Design the cross-member that carries both arms of a waiter robot. Positions are from its middle, along its axis.

- A clamp block holds it over the middle 100 mm: bore 32.2 mm, with two upright M8 bolts at 14 mm to each side.
- Each arm's shoulder piece has a 32.2 mm bore, which ends in a floor at 302 mm. An 8 mm pin crosses it at 278 mm. Seen from the side, the pin leans 18° forwards from upright, at right angles to the sloping arm.
- It is pushed in from one side, through 56 mm openings in the body.
- Each arm hangs on it with 100 N and turns it forwards with 35 N m, all day.
- It is hidden behind covers, in a room that is mopped daily.
- 300 are needed a year.

Mostly this piece is twisted, which suits a round tube. I take 32 x 3 mm mild steel, sawn to 603 mm so that it ends 0.5 mm short of the floors, and zinc-plate it against damp air.

From the block's edge to the pin is 228 mm on each side. Bending is 100 N x 228 mm = 23 N m, or 13 MPa; twisting adds about 10 MPa of shear. The twist is 0.1° a side, so the tray stays level.

The pins decide more than the tube's strength does. Each passes 35 N m across the 29 mm between the middles of the tube's walls, a force of 1.2 kN on each wall. On 3 mm of wall and an 8 mm pin that is 50 MPa.

The end holes are 8 mm, close on the pins, because play there would show at the tray. They are drilled 18° from the middle pair, which is 8.2 mm to let the M8 bolts through.

The part in FreeCAD (millimetres):

```python
"""Shoulder beam."""

import math
import FreeCAD as App
import Part
from FreeCAD import Vector

SIDES = (1, -1)  # left, right
ARM_X = 278
ARM_DROOP = 18
TUBE_D = 32
BEAM_WALL, BEAM_PAST = 3, 24
CROSS_D = 8
BEAM_BOLT_X = 14
BEAM_BOLT_HOLE = 8.2
ARM_WAY = Vector(0, -math.cos(math.radians(ARM_DROOP)), -math.sin(math.radians(ARM_DROOP)))  # down the upper arm
ARM_UP = Vector(0, ARM_WAY.z, -ARM_WAY.y)
BEAM_HALF = ARM_X + BEAM_PAST - 0.5
CUT_PAST = 1  # the cutters stand out of the tube by this much


def beam_holes():
    """Mouth, outward direction and diameter of each hole through the beam."""
    r = TUBE_D / 2
    up = Vector(0, 0, 1)
    return [
        *[(Vector(s * BEAM_BOLT_X, 0, r), up, BEAM_BOLT_HOLE) for s in SIDES],
        *[(Vector(s * ARM_X, 0, 0) + ARM_UP * r, ARM_UP, CROSS_D) for s in SIDES],
    ]


# The tube is made along Z, then turned to lie along X with its seam at +Y, clear of the holes
start = Vector(0, 0, -BEAM_HALF)
outer = Part.makeCylinder(TUBE_D / 2, 2 * BEAM_HALF, start)
inner = Part.makeCylinder(TUBE_D / 2 - BEAM_WALL, 2 * BEAM_HALF, start)
beam = outer.cut(inner).rotated(Vector(0, 0, 0), Vector(1, 1, 1), 120)

for mouth, way, d in beam_holes():
    beam = beam.cut(Part.makeCylinder(d / 2, TUBE_D + 2 * CUT_PAST, mouth + way * CUT_PAST, way * -1))

result = beam
Part.show(result)
```
